- One of two clamp screws that hold a cable adapter to a slotted rail; put in and locked by hand, with its knob already on.
- Datum: inner face of the rail's lips; distances outward, mm.
- Rail: slot 8.2 wide, 14.5 high inside, lips 2 thick.
- The adapter's plate lies from 2 to 4.8. Its 6.6 slot, open downward, drops over the screw and rests on it. It must not go on unless the screw is locked.
- Knob with an M6 nut: the nut's outer face is at 22 when tight. It must back off by at least 3 and never come off.
- The knob ends at 32; nothing should stand out beyond it.
- The installer must be able to see whether the screw is locked.
- Pull: about 450 N as tightened, up to 700 N if friction is low. Indoors, 0–50 °C.
- 24,000 a year.

A T-head 14 x 6.2 mm passes the slot lengthwise and locks after a quarter turn. Two opposite corners are rounded at 3 mm so that it can turn inside 14.5 mm; the other two are nearly square, about 15 mm across, and stop it upright.

The neck is 7.8 mm round, so it turns in the rail's slot. Its two flats, 6.2 mm apart, follow the head's sides, and the plate's 6.6 mm slot accepts it only in the locked position.

At 700 N each half of the head takes 350 N about 1.65 mm from the neck: 578 N mm over a section modulus of 9.3 mm³ is 62 MPa, easy for cold-heading steel. Heading in a T-shaped die suits 24,000 a year; the thread is rolled and the screw zinc plated.

The shank is 30 mm long. Its last 4 mm are pinched flat, 8.4 mm wide, once the knob is on. This stops the nut after 4 mm, and it points the same way as the head.

The part in FreeCAD (millimetres):

```python
"""T-screw. The head bears on z = 0, the inner face of the rail's lips; outward is -z. Its sides run on as two flats of the round neck. The tip is pinched once the knob is on."""

from math import pi, sqrt

import FreeCAD as App
import Part
from FreeCAD import Vector

screw_d = 6
screw_l = 30
screw_tip = 0.6
head_l = 14
head_w = 6.2
head_h = 3
head_r = 3
stop_r = 0.5
neck_d, neck_l, neck_taper, neck_r = 7.8, 6, 1.5, 0.2  # the neck turns in the rail's slot, but not in the plate's
pilot_d, pinch_l, pinch_t = 4.5, 4, 2  # the plain tip is pinched flat in line with the head: it keeps the knob on, and shows how the head stands
thread_end = screw_l - pinch_l


def t_head():
    """Two round corners let it turn a quarter in the rail; the other two stop it there, upright."""
    h = screw_l + 1
    head = Part.makeBox(head_w, head_l, 2 * h, Vector(-head_w / 2, -head_l / 2, -h))
    for side, r in ((1, stop_r), (-1, head_r)):
        corners = [
            e for e in head.Edges
            if e.BoundBox.ZLength > h and side * e.CenterOfMass.x * e.CenterOfMass.y > 0
        ]
        head = head.makeFillet(r, corners)
    return head


pinched = True

shank = Part.makePolygon([
    Vector(0, 0, -screw_l),
    Vector(pilot_d / 2, 0, -screw_l),
    Vector(pilot_d / 2, 0, -thread_end),
    Vector(screw_d / 2, 0, screw_tip - thread_end),
    Vector(screw_d / 2, 0, -neck_l - neck_taper),
    Vector(neck_d / 2, 0, -neck_l),
    Vector(neck_d / 2, 0, -neck_r),
])
k = neck_r * (1 - sqrt(0.5))
neck_arc = Part.Arc(
    Vector(neck_d / 2, 0, -neck_r),
    Vector(neck_d / 2 + k, 0, -k),
    Vector(neck_d / 2 + neck_r, 0, 0),
).toShape()
head = Part.makePolygon([
    Vector(neck_d / 2 + neck_r, 0, 0),
    Vector(head_l, 0, 0),
    Vector(head_l, 0, head_h),
    Vector(0, 0, head_h),
    Vector(0, 0, -screw_l),
])
profile = Part.Face(Part.Wire(shank.Edges + [neck_arc] + head.Edges))
screw = profile.revolve(Vector(0, 0, 0), Vector(0, 0, 1), 360).common(t_head())

if pinched:
    pinch_w = pi / 4 * (pilot_d**2 - pinch_t**2) / pinch_t + pinch_t
    x, y, z = pinch_t / 2, (pinch_w - pinch_t) / 2, -screw_l
    slot = Part.Wire([
        Part.LineSegment(Vector(x, -y, z), Vector(x, y, z)).toShape(),
        Part.Arc(Vector(x, y, z), Vector(0, pinch_w / 2, z), Vector(-x, y, z)).toShape(),
        Part.LineSegment(Vector(-x, y, z), Vector(-x, -y, z)).toShape(),
        Part.Arc(Vector(-x, -y, z), Vector(0, -pinch_w / 2, z), Vector(x, -y, z)).toShape(),
    ])
    screw = screw.cut(Part.makeCylinder(pilot_d, pinch_l, Vector(0, 0, -screw_l)))
    screw = screw.fuse(Part.Face(slot).extrude(Vector(0, 0, pinch_l)))
screw = screw.removeSplitter()
screw = screw.makeChamfer(screw_tip / 2, [e for e in screw.Edges if e.CenterOfMass.z < 0.01 - screw_l])

result = screw
Part.show(result)
```
